This piece takes motion from the left leg's drive, swings the left arm and nudges the head of a wind-up robot. Positions are from the shoulder axis (y rearward, z up), with x outward from the midplane, in mm.

- Drive: a nylon link at x 4.7 to 6.1 has a slot 2.16 wide at y −3.0, z −3.7. It should swing the piece 11 degrees each way.
- Head: a round bar of 1.4 diameter lies fore and aft at x 8.9, z 0.62, from y 2.9 to 4.9. Lift it about 0.65 at full swing.
- Bearings: half bores of 4.16 diameter in ABS ribs that start at x 10.2 in front and 11.9 behind, and in the body's wall out to x 16.5.
- Arm: an ABS hole of 2.7 diameter, x 16.7 to 19.6, opening into a recess of 4.6. A cap's spigot closes the recess from x 20.4, with a 0.92 pin on the axis down to x 19.2.

The arm must hold on, yet slip at about 10 N mm. 200,000 a year.

Three jobs on one shaft call for a slippery, springy plastic, so it is moulded acetal. A pin 2.0 mm thick runs in the link's slot. At a slipping arm it carries 10 / 4.8 = 2.1 N, which is little for its size.

The finger for the head has a radius of 0.8 mm and sits 4.1 mm behind the axis. It rises 4.1 × sin 11° = 0.78 mm and starts 0.12 mm below the bar, which leaves the 0.65 mm asked for.

The 4.0 mm hub turns in the bores, and a 4.8 mm collar runs against the front rib. A tapered hole from the inner end keeps the hub's wall near 1.2 mm.

The peg for the arm is 2.8 mm thick, split by a 1.0 mm slot into two prongs. They close to let the barbs through the 2.7 mm hole, then stay squeezed and grip by friction. The cap's pin fills the slot, so the barbs can't close again. Two side cores shape the peg.

The model, in OpenSCAD:

```openscad
/*
Left lever.

Its pin runs in the link's slot and its finger lifts the head's bar. The arm snaps on its split peg, whose
prongs hold about 10 N mm: enough to swing the arm, which slips when a child turns it
*/

$fn = 96;
eps = 0.01;

ORIGIN = [0, 0];
DRAFT = 1.0;
PLAY = 0.05;  // a side, at glued seats and in the walking gear
LEAD_IN = 0.3;
FRONT_RIB_X = 10.3;
ARM_X = 16.7;
DRUM_WIDTH = 4.9;
SHOULDER_RECESS = 2.0;
LEG_X = [4.7, 13.0];
END_PLAY = 0.1;
LINK = 1.4;
WEB_X = LEG_X[0] + LINK + END_PLAY;
LEVER_X = WEB_X + 2 * END_PLAY;
LEVER = 1.6;
LEVER_PIN = [-3.0, -3.7];
LEVER_PIN_R = 1.0;
HUB_R = 2.0;
HUB_CORE = [0.9, 7.6];  // radius, depth
COLLAR_R = 2.4;
COLLAR_X = FRONT_RIB_X - END_PLAY - PLAY;
ARM_PEG_R = 1.4;
ARM_PEG = DRUM_WIDTH - SHOULDER_RECESS;
ARM_GRIP = 0.05;  // a side, on the peg's prongs, whose friction alone swings the arm
ARM_SPLIT = 1.0;
ARM_SPLIT_DEPTH = 1.3;
ARM_BARB = 0.33;
ARM_BARB_LENGTH = 0.7;
FINGER = [4.1, -1.0];
FINGER_R = 0.8;
FINGER_END = 10.0;

barb_x = ARM_X + ARM_PEG + PLAY;

// Places a sketch (y, z) at x, which looks to the robot's left.
module side(x) {
    rotate([90, 0, 90]) translate([0, 0, x]) children();
}

module slot(start, end, r) {
    hull() {
        translate(start) circle(r);
        translate(end) circle(r);
    }
}

// A pin or spigot with a lead-in at its tip.
module peg(r, length, lead = LEAD_IN) {
    hull() {
        cylinder(h = length - lead, r = r);
        cylinder(h = length, r = r - lead);
    }
}

// A round hole that narrows by the draft angle, open at its base.
module drafted_bore(r, depth, angle = DRAFT) {
    translate([0, 0, -eps])
        cylinder(h = depth + eps, r1 = r + eps * tan(angle), r2 = r - depth * tan(angle));
}

module arms() {
    linear_extrude(LEVER) {
        slot(ORIGIN, LEVER_PIN, LEVER_PIN_R + 0.6);
        translate([0, -FINGER_R]) slot(ORIGIN, FINGER, FINGER_R + 0.2);
    }
    translate(LEVER_PIN) mirror([0, 0, 1])
        peg(LEVER_PIN_R, LEVER_X - LEG_X[0] - END_PLAY);
    translate(FINGER) cylinder(h = FINGER_END - LEVER_X, r = FINGER_R);
}

module hub() {
    cylinder(h = COLLAR_X - LEVER_X, r = COLLAR_R);
    cylinder(h = ARM_X - LEVER_X, r = HUB_R);
}

module arm_peg() {
    mirror([0, 0, 1]) cylinder(h = barb_x - ARM_X + eps, r = ARM_PEG_R);
    // barbs
    hull()
        for (s = [-1, 1])
            translate([0, s * (ARM_BARB + ARM_GRIP), 0])
                peg(ARM_PEG_R - ARM_GRIP, ARM_BARB_LENGTH, lead = ARM_BARB + 2 * PLAY);
}

module left_lever() {
    difference() {
        union() {
            side(LEVER_X) {
                arms();
                hub();
            }
            side(barb_x) arm_peg();
        }
        side(ARM_X - ARM_SPLIT_DEPTH)
            translate([-COLLAR_R, -ARM_SPLIT / 2, 0])
                cube([2 * COLLAR_R, ARM_SPLIT, 2 * DRUM_WIDTH]);
        side(LEVER_X) drafted_bore(HUB_CORE[0], HUB_CORE[1]);
    }
}

left_lever();
```
